Trainees of up to 120 kg pull themselves up into a simulator cab by a handhold beside the door. It stands on two round steel pads, 40 mm across and 3 thick, whose centres lie 340 mm apart on the cab's flat outer wall. A gloved hand needs 45 mm between handhold and pads' face. One hand may pull with half the body's weight, 600 N, at the middle and in any direction. It is used indoors, many times a day, and ten are made each year.

I bend one round rod into a shallow U, so the hand meets no joint or edge, and weld its ends to the pads. Ten a year suit a simple bender.

The pads sit on thin sheet and may give a little, so I count on no help from them against bending in the middle: 600 N × 340 / 4 = 51 N m. A 14 mm rod has 269 mm³ and sees 189 MPa; S235 yields at 235. A 12 mm rod would reach 300 and bend for good. Under a sideways pull along the wall, the pads must also keep the rail from tipping: each weld then passes 600 / 2 × 55 = 16.5 N m into its pad and the sheet, and the rod sees 61 MPa there.

The rod's centre stands 55 mm off the pads, which leaves 48 mm for the glove. The two corners have a 25 mm radius, so each leg keeps 30 mm of straight rod and meets its pad squarely for the weld.

CAD program (CadQuery, mm):

```python
"""Grab rail."""

import cadquery as cq

GRAB_L = 340
GRAB_OUT = 55
GRAB_D = 14
GRAB_R = 25


def grab_rail_path():
    return (
        cq.Workplane("YZ")
        .moveTo(-GRAB_L / 2, 0)
        .lineTo(-GRAB_L / 2, GRAB_OUT - GRAB_R)
        .tangentArcPoint((GRAB_R, GRAB_R))
        .lineTo(GRAB_L / 2 - GRAB_R, GRAB_OUT)
        .tangentArcPoint((GRAB_R, -GRAB_R))
        .lineTo(GRAB_L / 2, 0)
    )


def make_grab_rail():
    return (
        cq.Workplane("XY", origin=(0, -GRAB_L / 2, 0))
        .circle(GRAB_D / 2)
        .sweep(grab_rail_path())
    )


result = make_grab_rail()
```
